This part joins a small motor to the worm it drives in a surveying instrument and fixes the distance between their gears, 15.3 mm, cut with 0.08 mm of backlash. It lies on the flat end of a cast carrier, 13 mm high and reaching from 10.5 mm on one side of the worm's axis to 6 mm on the other; there a 9 mm bearing stands 1 mm proud and must be kept from sliding out, with a 4 mm shaft turning in it. The 16 mm motor lies alongside the carrier, with a 6 mm pilot 1 mm long and two M2 threads 11 mm apart, and the large gear turns 4.5 mm in front of the carrier's end. The carrier has two M2 threads 7.2 mm apart, 7.7 mm from the worm's axis on its longer side; the gear is pressed on first, and 5 mm holes in it let their screws through. Tooth force is under 2 N, but a 20 N preload spring and up to 17 N of worm thrust press the bearing outward, 37 N together; 8,000 a year.

Gear centres come first: 0.11 mm too close would use up all 0.08 mm of backlash. Both seats are therefore bored in the same plate at one setting, 9 mm for the bearing and 6 mm for the motor's pilot, and the casting's tolerance drops out.

The bearing's 37 N acts 7.7 mm from the line of the carrier's screws, which makes 285 N mm. Counting only the 13 mm of width that lies on the carrier, less two 2.4 mm holes, a 2 mm plate sees about 52 MPa; 5052-H32 aluminium sheet yields near 190 MPa, so 2 mm is enough. The outline and plain holes are laser-cut, and the plate is anodised black. It leaves 2.5 mm to the gear for screw heads.

The bearing's seat is only 1 mm deep. Beyond it the hole narrows to 7 mm, and that lip holds the outer ring in while the shaft turns free. Two 2.4 mm holes fix the plate to the carrier, on the side where the casting reaches furthest from the worm; the proud bearing locates it. Two more take the motor. The plate is about 19 mm wide there and backs all but the outer 2 mm of the motor's face.

The part in build123d (millimetres):

```python
"""Motor plate. The worm's axis stands at x = -40, y = 0, the motor's 15.3 further along y; z = 0 lies on the carrier's end."""

from build123d import *

CLEAR = {2: 2.4, 2.5: 2.9, 3: 3.4}
WHEEL_TEETH = 180
WORM_MODULE = 0.4
WORM_PITCH_D = 8
WORM_Y = -(WHEEL_TEETH * WORM_MODULE + WORM_PITCH_D) / 2
GEAR_TEETH = 85
PINION_TEETH = 17
SPUR_MODULE = 0.3
MOTOR_OFFSET = (GEAR_TEETH + PINION_TEETH) * SPUR_MODULE / 2
MOTOR_SCREW_R = 5.5
MOTOR_PILOT = 6
WORM_BEARING = (4, 9, 4)
WORM_NEAR = 18.5
CARRIER_END = 21.5
CARRIER_BACK = -50.5
MOTOR_PLATE_T = 2
MOTOR_PLATE_SCREWS = [(-47.7, -3.6), (-47.7, 3.6)]
DOWN = (Align.CENTER, Align.CENTER, Align.MAX)
CUT = Mode.SUBTRACT


def level(z, way=1):
    """Looking down on height z, or up at it."""
    return Plane((0, 0, z), (1, 0, 0), (0, 0, way))


def on(plane, points):
    return Locations(*[plane.location * Pos(*p[:2]) for p in points])


def bore(plane, points, d, depth, edge=0):
    """Flat-bottomed holes into the plane, with a lead-in only if edge is given."""
    with on(plane, points):
        Cylinder(d / 2, depth, align=DOWN, mode=CUT)
        if edge:
            Cone(d / 2, d / 2 + edge, edge, align=DOWN, mode=CUT)


MOTOR_SCREW_POINTS = [(WORM_Y + way * MOTOR_SCREW_R, MOTOR_OFFSET) for way in (1, -1)]
BEARING_PROUD = WORM_NEAR + WORM_BEARING[2] - CARRIER_END


def motor_plate_outline():
    with BuildSketch() as sketch:
        Polygon((CARRIER_BACK, -6.5), (WORM_Y + 6, -6.5), (WORM_Y + 9.5, MOTOR_OFFSET + 6), (WORM_Y - 9.5, MOTOR_OFFSET + 6), (CARRIER_BACK, 6.5), align=None)
        fillet(sketch.vertices(), 2)
        with Locations((WORM_Y, 0)):
            Circle(3.5, mode=CUT)
        with Locations(*MOTOR_SCREW_POINTS, *MOTOR_PLATE_SCREWS):
            Circle(CLEAR[2] / 2, mode=CUT)
    return sketch.sketch


with BuildPart() as plate:  # its two seats, bored at one setting, fix the gears' centres
    extrude(motor_plate_outline(), MOTOR_PLATE_T)
    bore(level(0, -1), [(WORM_Y, 0)], WORM_BEARING[1], BEARING_PROUD)
    bore(level(MOTOR_PLATE_T), [(WORM_Y, MOTOR_OFFSET)], MOTOR_PILOT, MOTOR_PLATE_T)

result = plate.part
```
